All cables enter this outdoor battery cabinet (IP66) from below, through a removable plate under its floor. Positions count from the middle of the floor's opening, x to the right and y to the rear.

- The opening measures 500 x 130 mm. Round it the floor has fourteen M5 threads: at x = ±52, ±156 and ±260 with y = ±75, and at x = ±260 with y = 0.
- A soft gasket lies between plate and floor. Steel rings, 10 mm across, hold the gap at 2 mm and must also earth the plate.
- It takes two M25 glands for 18 mm main cables and one M20 gland for the earth. Their locknuts measure 37 and 30 mm over the corners.
- The cables rise on the right, outside a module guide whose outer face is at x = 216.3.
- An M40 breather, with a locknut 58 mm over the corners, may blow hot gas downward and belongs far from the cables.
- The cables may pull with 100 N.
- 1,000 plates a year.

A flat plate does the job: DC01, 1.52 mm thick, laser cut and powder coated, with the rings' seats left bare for earthing. At 540 x 170 mm it laps the opening by 20 mm all round, and fourteen 5.5 mm holes match the floor's threads.

The gland holes stand in a row at x = 230. There an 18 mm cable clears the module guide by 4.7 mm, and the M25 locknuts' corners clear the opening's edge by 1.5 mm. The main cables' holes are at y = ±42 with the earth's between them, which leaves 8.5 mm between the locknuts.

The holes measure 25.4 and 20.4 mm, 0.4 over the threads. The breather's 40.4 mm hole is at x = -215, 445 mm from the cables.

The plate weighs 540 × 170 × 1.52 × 7.85 / 10⁶ = 1.1 kg. I estimate that a cable pull of 100 N bows it by 0.3 mm, which a leak test under load must confirm.

CAD program (build123d, mm):

```python
"""Gland plate. With holes for EN 62444 glands, two M25 for the main cables and one M20 for the earth, and for the breather at its other end."""

from build123d import *

T = 1.52
CLEAR = {4: 4.5, 5: 5.5, 6: 6.6, 8: 9, 10: 11}
GLAND_OPENING = (500, 130)
GLAND_BORDER = 20
GLAND_R = 8
GLAND_PLATE = [size + 2 * GLAND_BORDER for size in GLAND_OPENING]
GLAND_STEPS = ((GLAND_OPENING[0] + GLAND_BORDER) / 5, (GLAND_OPENING[1] + GLAND_BORDER) / 2)
GLAND_SCREWS = [((i - 2.5) * GLAND_STEPS[0], j * GLAND_STEPS[1]) for i in range(6) for j in (-1, 0, 1) if j or i in (0, 5)]  # along all four sides
GLAND_X, MAIN_GLANDS, EARTH_GLAND, BREATHER_X = 230, (-42, 42), 0, -215
LARGE_GLAND = 25
SMALL_GLAND = 20
BREATHER_D = 40
GLAND_PLAY = 0.4


def gland_outline(hole):
    with BuildSketch() as outline:
        RectangleRounded(*GLAND_PLATE, GLAND_R)
        with Locations(GLAND_SCREWS):
            Circle(hole / 2, mode=Mode.SUBTRACT)
    return outline.sketch


with BuildPart() as plate:
    extrude(gland_outline(CLEAR[5]), T)
    with Locations([(GLAND_X, y) for y in MAIN_GLANDS]):
        Hole((LARGE_GLAND + GLAND_PLAY) / 2)
    with Locations((GLAND_X, EARTH_GLAND)):
        Hole((SMALL_GLAND + GLAND_PLAY) / 2)
    with Locations((BREATHER_X, 0)):
        Hole((BREATHER_D + GLAND_PLAY) / 2)

result = plate.part
```
